Five leads leave a robot's tilting head and flex each time that it moves. They must be held where they leave, so that no bending or tug reaches the plugs inside.

- Leads: one of 2.5 mm, two of 1.8 and two of 1.6, side by side in a bundle.
- The head and its cover have facing seats, each 12 mm wide and 4 deep, which close on the part when the cover is screwed on. The cover's wall is 4 thick there.
- Some leads already have plugs, up to 5.5 mm wide at the head's end, when they are laid in.
- The insulation mustn't be cut or crushed.
- Dry and indoors; 100 a year.

The seats close to 8 mm, so a soft block 9 high is squeezed by 1 mm and grips without a clamp of its own. Rubber does this without harming the insulation.

Side by side, the leads make a bundle about 5.1 mm across. A 4.5 mm hole therefore already presses on them, and the squeeze adds to it. Plugs 5.5 wide wouldn't pass that hole, so a 0.4 slit runs from it to one side, and the leads are laid in sideways. The slit lies square to the squeeze, which shuts it.

The block is 12 wide, to fill the seats, and 5 thick along the leads, a little more than the cover's wall. Its outline, hole and slit are all flat shapes, so it is laser-cut from 5 mm sheet and needs no mould.

The model, in FreeCAD:

```python
"""Lead grip. As it is cut, before the cover squeezes it."""

import FreeCAD as App
import Part
from FreeCAD import Vector

GRIP_W, GRIP_H, GRIP_T, GRIP_HOLE, GRIP_SLIT = 12, 9, 5, 4.5, 0.4  # slit rubber round the head's five leads, between head and cover

grip = Part.makeBox(GRIP_W, GRIP_H, GRIP_T, Vector(-GRIP_W / 2, -GRIP_H / 2, 0))
hole = Part.makeCylinder(GRIP_HOLE / 2, GRIP_T + 2, Vector(0, 0, GRIP_T + 1), Vector(0, 0, -1))
slit = Part.makeBox(GRIP_W, GRIP_SLIT, GRIP_T, Vector(0, -GRIP_SLIT / 2, 0))
grip = grip.cut(hole).cut(slit)

result = grip
Part.show(result)
```
